- Housing of an immersed centrifugal pump in a water-glycol bath, -10 to +80 °C, about 0.3 bar.
- Datum: shaft axis, at the lower ends of three posts; z up.
- Posts: 8 mm across, tapped M4 from below, at 42 mm radius, at 90°, 210° and 330°.
- Impeller: 54 mm across, from z = -2 to +10, at 2,800 rpm. Its 8 mm shaft comes from above.
- A flat plate with a 22 mm inlet closes the housing from below, on the same screws.
- Outlet: a 12 mm pipe at (25.5, 38) ends at z = 31.5. A hose of 11 mm bore, 30 mm long, joins it.
- About 4 L/min must always stir the bath, aimed at a temperature probe at (-47, 20).
- Room: 38 mm round the axis, and 60 mm toward posts and outlet.
- 1,500 a year.

Chamber, outlet and lugs make one moulding, which spares machining at 1,500 a year. PPS with 40% glass keeps its size in hot water and glycol.

The chamber is 65 mm across and 14 mm high, open below. With 3 mm lugs under the posts, the impeller has 1 mm above and below it. Walls are 2.5 mm, and the sides taper 1° to leave the mould.

The outlet leaves at a tangent and turns up into a spigot 12 mm long and about 12 mm across. It stops 6 mm short of the pipe, so the hose takes up misalignment.

The shaft hole is 10 mm, so nothing rubs. A notch 4 × 3 mm in the open edge points at the probe; the cover plate closes its fourth side. At 7.9 m/s and a flow factor of 0.7, its 12 mm² pass 4 L/min. Lying in the open edge, it needs no slide in the tool.

CAD program (build123d, mm):

```python
"""Pump casing. Its open edge is z = 0 here, 3 mm below the brief's datum at the posts' ends; z up."""

from math import cos, radians, sin
from build123d import *

CLEAR4 = 4.5
PORT_X = (25.5, -29.5)
BORE = 9
PIPE_D = 12
PIPE_Y = 38
PROBE = (-47, 20)
POST_R = 42
LUG_T = 3
CHAMBER_R, CHAMBER_H, WALL, SHAFT_HOLE = 32.5, 14, 2.5, 10
JET_W, JET_H = 4, 3  # about 4 l/min stir the tank, also when the outside loop is shut
SPIGOT_L = 12
CUT, STANDING = Mode.SUBTRACT, (Align.CENTER, Align.CENTER, Align.MIN)


def polar(r, angle, z=0):
    return Vector(r * cos(radians(angle)), r * sin(radians(angle)), z)


POSTS = [polar(POST_R, a) for a in (90, 210, 330)]


def rod(d, z0, z1, places=((0, 0),), mode=Mode.ADD):
    with Locations(*places), Locations((0, 0, z0)):
        Cylinder(d / 2, z1 - z0, align=STANDING, mode=mode)


def block(size, z0, z1, places=((0, 0),), mode=Mode.ADD, r=0):
    with BuildPart() as one:
        with BuildSketch(Plane.XY.offset(z0)):
            RectangleRounded(*size, r) if r else Rectangle(*size)
        extrude(amount=z1 - z0)
    with Locations(*places):
        add(one.part, mode=mode)


def holes(d, places, t=3):
    rod(d, 0, t, places, CUT)


def volute(wall):
    """The chamber and its tangential outlet, grown by wall."""
    with BuildSketch(mode=Mode.PRIVATE) as outline:
        Circle(CHAMBER_R + wall)
        SlotCenterPoint((PORT_X[0], PIPE_Y / 2), (PORT_X[0], PIPE_Y), PIPE_D + 1.5 + 2 * wall)
    return outline.sketch


def pump_lugs(t):
    with BuildSketch() as lugs, PolarLocations(POST_R - 5, 3, 90):
        SlotCenterToCenter(10, 12)
    extrude(lugs.sketch, t, taper=1 if t == LUG_T else 0)


def jet(mode):
    """A slanted notch in the casing's rim, which the cover closes."""
    block((12, JET_W), 0, JET_H, [(5 - CHAMBER_R, PROBE[1])], mode)


roof = CHAMBER_H + WALL
with BuildPart() as part:
    extrude(volute(WALL), roof, taper=1)
    pump_lugs(LUG_T)
    with Locations((PORT_X[0], PIPE_Y, roof)):
        Cone(PIPE_D / 2 + 0.1, PIPE_D / 2 - 0.1, SPIGOT_L, align=STANDING)
    with BuildPart(mode=CUT) as chamber:
        extrude(volute(0), CHAMBER_H, taper=1)
        fillet(chamber.edges().group_by(Axis.Z)[-1], 0.8)
    with Locations((PORT_X[0], PIPE_Y, CHAMBER_H)):
        Cone(BORE / 2 - 0.3, BORE / 2 - 0.1, WALL + SPIGOT_L, align=STANDING, mode=CUT)
    rod(SHAFT_HOLE, CHAMBER_H, roof, mode=CUT)
    jet(CUT)
    holes(CLEAR4, POSTS)

result = part.part
```
